- One of two upright side plates that hold a racing quadcopter's camera and let the pilot set its tilt.
- Datum: tilt axis. Sizes in mm, behind and above it.
- Lower plate: top face at -16.5, slots centred 4 and 23 behind. Upper plate: underside at +16, slot centred 11 behind. Both plates are 2.5 thick. The slots are 2.8 wide and 6.8 long with round ends.
- Camera: 19 wide, 10.5 g, M2 threads on the axis and 6 below it. It tilts 0 to 45 degrees up, so the lower screw swings forward. It must not go past either end.
- The lens is 14 across and reaches 19 ahead when level.
- Ties pass through eyes in the upper plate right above this piece, 19.5 to 30.5 behind, and need 2 of room below.
- The arms begin 35 behind.
- 2,000 a year. Crashes are common.

Phenolic laminate of 2.5 mm fits the slots with 0.15 mm of play on each side, and the whole shape routes from flat sheet.

Two tabs below and one above locate the cheek, so it needs no screws to the plates. Each tab is 5 mm long and ends flush with the plate's far face. Beside each tab a 1.3 mm deep relief takes the cutter's radius, so the shoulders seat flat.

The pivot is a 2.2 mm hole. The lower M2 screw runs in a curved slot of 6 mm radius, whose ends allow 45 degrees and serve as the stops. Between hole and slot 3.8 mm of material remains.

Behind the upper tab the top edge drops by 3 mm to free the tie eyes. The nose reaches 21 mm ahead of the axis. A nose of 12.5 mm would shield the camera's body, but leave the level lens 6.5 mm proud in a head-on crash. At 20 degrees of tilt the lens's lower rim comes furthest, √(19² + 7²) = 20.2 mm ahead, and would stand 7.7 mm proud. The longer nose stands 0.8 mm past it, so that a wall or flat ground meets the nose first. A branch or a pole can still strike the lens between the cheeks, and the nose may show at the sides of a wide picture.

CAD program (FreeCAD, mm):

```python
"""Camera cheek. Lies flat: x points to the craft's tail, y up; the tilt axis is at (-80, 21.5)."""

import math
import FreeCAD as App
import Part
from FreeCAD import Vector

PLATE_T = 2.5
ARM_T = 5
ARM_Z = 5  # underside of the arms
DECK_Z = ARM_Z + ARM_T
DECK_TOP = DECK_Z + PLATE_T
STANDOFF_SHORT = 25
TOP_Z = DECK_TOP + STANDOFF_SHORT
M2_CLEAR = 2.2
CORNER = 1.1  # least inside radius, for a cutter of 2
SLOT_W = 2.4
CAMERA_Y, CAMERA_Z = -80, 21.5
TILT_RANGE = 45
TILT_PIN = 6  # a second screw on each side, so far under the pivot, runs in a curved slot
TAB_L = 5
TOP_TABS, BOTTOM_TABS = [-69], [-76, -57]
CHEEK_NOSE = [(-83, TOP_Z, 4), (-101, 33, 5), (-101, 12, 6), (-87, ARM_Z, 2)]  # 21 ahead of the tilt axis, past the lens at any tilt
CHEEK_BACK = -49
CHEEK_STEP_Y, CHEEK_STEP = -62.5, 3  # leaves the eyes of the top plate open
CHEEK_WINDOW = [(-66, 13, 2), (-55, 13, 2), (-55, 30, 2), (-62, 30, 2)]


def mirrored(corners):
    return [(-x, y, r) for x, y, r in reversed(corners)]


def rounded(corners):
    """A face through corners (x, y, radius)."""
    points = [Vector(x, y, 0) for x, y, r in corners]
    ends = []  # where each corner's rounding starts and ends
    arcs = []
    for i, (x, y, r) in enumerate(corners):
        p = points[i]
        if not r:
            ends.append((p, p))
            arcs.append(None)
            continue
        u = (points[i - 1] - p).normalize()
        v = (points[(i + 1) % len(points)] - p).normalize()
        half = u.getAngle(v) / 2
        start = p + u * (r / math.tan(half))
        end = p + v * (r / math.tan(half))
        middle = p + (u + v).normalize() * (r / math.sin(half) - r)
        ends.append((start, end))
        arcs.append(Part.Arc(start, middle, end).toShape())
    edges = []
    for i, arc in enumerate(arcs):
        edges.append(Part.LineSegment(ends[i - 1][1], ends[i][0]).toShape())
        if arc:
            edges.append(arc)
    return Part.Face(Part.Wire(edges))


def tab(at, edge, out):  # with a relief on both sides, so that the shoulder seats
    side = [(TAB_L / 2 + SLOT_W, edge, 0), (TAB_L / 2 + SLOT_W, edge - out * 1.3, CORNER), (TAB_L / 2, edge - out * 1.3, CORNER), (TAB_L / 2, edge + out * PLATE_T, 0.5)]
    return [(at + out * x, z, r) for x, z, r in side + mirrored(side)]


def polar(center, radius, angle):
    a = math.radians(angle)
    return center + Vector(radius * math.cos(a), radius * math.sin(a), 0)


def arc_slot(center, radius, first, last, width):
    """A face along an arc from the angle first up to last, with round ends."""
    r = width / 2
    middle = (first + last) / 2
    inner = [polar(center, radius - r, a) for a in (first, middle, last)]
    outer = [polar(center, radius + r, a) for a in (first, middle, last)]
    first_tip = polar(polar(center, radius, first), r, first - 90)
    last_tip = polar(polar(center, radius, last), r, last + 90)
    return Part.Face(Part.Wire([
        Part.Arc(*outer).toShape(),
        Part.Arc(outer[2], last_tip, inner[2]).toShape(),
        Part.Arc(*reversed(inner)).toShape(),
        Part.Arc(inner[0], first_tip, outer[0]).toShape(),
    ]))


corners = list(CHEEK_NOSE)
for at in BOTTOM_TABS:
    corners += tab(at, ARM_Z, -1)
corners += [(CHEEK_BACK, ARM_Z, 1), (CHEEK_BACK, TOP_Z - CHEEK_STEP, 1), (CHEEK_STEP_Y, TOP_Z - CHEEK_STEP, 1.5), (CHEEK_STEP_Y, TOP_Z, 0.5)]
for at in TOP_TABS:
    corners += tab(at, TOP_Z, 1)

pivot = Vector(CAMERA_Y, CAMERA_Z, 0)
thickness = Vector(0, 0, PLATE_T)
cheek = rounded(corners).extrude(thickness)
cheek = cheek.cut(rounded(CHEEK_WINDOW).extrude(thickness))
cheek = cheek.cut(Part.makeCylinder(M2_CLEAR / 2, PLATE_T, pivot))
play = math.degrees((M2_CLEAR - 2) / 2 / TILT_PIN)  # the slot's ends are the stops
slot = arc_slot(pivot, TILT_PIN, -90 - TILT_RANGE + play, -90 - play, M2_CLEAR)
cheek = cheek.cut(slot.extrude(thickness))

result = cheek.translated(Vector(0, 0, -PLATE_T / 2))
Part.show(result)
```
